- Six of these hold the guard rails beside a vessel on a robot cart's deck tray; 1800 a year.
- Datum: x from the tray's middle, z from its floor.
- Foot: on the tray floor, against a rim whose inner face is at x 590 and which is 40 mm high. A cross rib, 37 mm high, ends at x 480 in line with it. A weld fills the corner of rim and floor.
- Top rail: 48.3 mm tube, running lengthwise at x 386, z 675.
- Middle rail: 30 mm tube, lengthwise at x 568, z 405, ending against each upright.
- The vessel's body reaches x 325, and may swing 30 mm further while it is lowered.
- Load: 1 kN sideways at the top rail, on one upright.
- Hands touch it; it is washed with food-plant cleaners.

The push is sideways, so the upright is a flat plate standing across the cart, with its width in the direction of the load. It is 304 stainless, 10 mm thick and laser-cut to its whole shape, with no bends.

The shaft is 44 mm wide, which gives the middle rail's end a full seat. It is weakest 164 mm up, where the foot's taper ends: 1 kN × 511 mm over 10 × 44²/6 = 3227 mm³ is 158 MPa, below the yield of 304. Below that it widens to 110 mm and meets the rib at the rib's own height.

It rises along the rim and cranks inward only from about 520 mm, so the deck beside the vessel stays free. Its end is cut as a saddle, 0.15 mm larger in radius than the tube, which sets the top rail's place for welding. It doesn't carry the rail: its lower lip ends about 10 mm outboard of the rail's middle, so the rail must be clamped until it is tacked.

The heel is cut off by 30 mm to pass the corner weld. The free edges of both faces are broken by 0.5 mm, the heel's two slanting ones too: a break that stopped at the rib's height would leave those sharp for a hand that washes there. Left square, the corner just outboard of the top rail would stand 9 mm proud of the tube and could cut a hand that grips there, so the laser rounds it to 3 mm.

CAD program (OpenSCAD, mm):

```openscad
/* Upright, drawn lying flat: x is the brief's x, y is the height above the tray's floor (the brief's z), and z runs through the thickness from its middle. */

$fn = 96;

HALF_WIDTH = 595;
TRAY_T = 5;
PLATE_T = 10;  // uprights
RIB_H = 37;
RIB_HALF = 480;
UPRIGHT_W = 44;
UPRIGHT_HEEL = 30;
UPRIGHT_FOOT_H = 164;
UPRIGHT_KNEE = 542;
UPRIGHT_KNEE_R = 12;
UPRIGHT_CRANK = 41;
UPRIGHT_TOP_R = 3;  // of the corner beside the top rail, where hands grip
RAIL_X = 386;
RAIL_Z = 675;
RAIL_D = 48.3;
EDGE_BREAK = 0.5;  // at 45 degrees, on the free edges of both faces
ARC_STEPS = 24;  // facets in each rounded corner
eps = 1;

UPRIGHT_X = HALF_WIDTH - TRAY_T;  // the uprights stand against the rim

inner = UPRIGHT_X - UPRIGHT_W;
head = UPRIGHT_X - RAIL_X;
inner_knee = UPRIGHT_KNEE - UPRIGHT_W * tan((90 - UPRIGHT_CRANK) / 2);
top = [RAIL_X + 22, UPRIGHT_KNEE + (head - 22) * tan(UPRIGHT_CRANK)];

// corners, counterclockwise, each with its radius
corners = [
    [[RIB_HALF, 0], 0],
    [[UPRIGHT_X - UPRIGHT_HEEL, 0], 0],
    [[UPRIGHT_X, UPRIGHT_HEEL], 0],
    [[UPRIGHT_X, UPRIGHT_KNEE], UPRIGHT_KNEE_R],
    [top, UPRIGHT_TOP_R],
    [[RAIL_X, RAIL_Z], 0],
    [[RAIL_X, inner_knee + (inner - RAIL_X) * tan(UPRIGHT_CRANK)], 0],
    [[inner, inner_knee], 0],
    [[inner, UPRIGHT_FOOT_H], 0],
    [[RIB_HALF, RIB_H], 0]
];
count = len(corners);

function start(i) = corners[i % count][0];

// the heel too; foot and saddle are welded
function free(i) =
    let (center = (start(i) + start(i + 1)) / 2)
    center[1] > RIB_H || center[0] > UPRIGHT_X - UPRIGHT_HEEL;

// unit normal of side i, into the plate
function normal(i) =
    let (v = start(i + 1) - start(i))
    [-v[1], v[0]] / norm(v);

// corner i after the sides before and after it move inwards by d1 and d2
function inset(i, d1, d2) =
    let (a = normal(i + count - 1), b = normal(i), c = a * b)
    start(i) + ((d1 - c * d2) * a + (d2 - c * d1) * b) / (1 - c * c);

// rounded corner i, its sides moved inwards by d
function arc(i, r, d) =
    let (
        center = inset(i, r, r),
        a = -normal(i + count - 1),
        b = -normal(i),
        from = atan2(a[1], a[0]),
        to = atan2(b[1], b[0])
    )
    [for (k = [0 : ARC_STEPS])
        let (t = from + (to - from) * k / ARC_STEPS)
        center + (r - d) * [cos(t), sin(t)]];

// outline of the plate with its free sides moved inwards by d
function outline(d) = [
    for (i = [0 : count - 1])
        let (r = corners[i][1])
        each (r > 0
            ? arc(i, r, d)
            : [inset(i, free(i + count - 1) ? d : 0, free(i) ? d : 0)])
];

module upright_blank() {
    layers = [
        [-PLATE_T / 2, outline(EDGE_BREAK)],
        [-PLATE_T / 2 + EDGE_BREAK, outline(0)],
        [PLATE_T / 2 - EDGE_BREAK, outline(0)],
        [PLATE_T / 2, outline(EDGE_BREAK)]
    ];
    n = len(layers[0][1]);
    polyhedron(
        points = [for (layer = layers) for (p = layer[1]) [p[0], p[1], layer[0]]],
        faces = concat(
            [[for (i = [0 : n - 1]) i]],
            [[for (i = [n - 1 : -1 : 0]) 3 * n + i]],
            [for (k = [0 : 2]) for (i = [0 : n - 1])
                let (j = (i + 1) % n)
                [k * n + i, (k + 1) * n + i, (k + 1) * n + j, k * n + j]]
        ),
        convexity = 6
    );
}

difference() {
    upright_blank();
    // saddle for the top rail
    translate([RAIL_X, RAIL_Z, 0])
        cylinder(h = PLATE_T + 2 * eps, r = RAIL_D / 2 + 0.15, center = true);
}
```
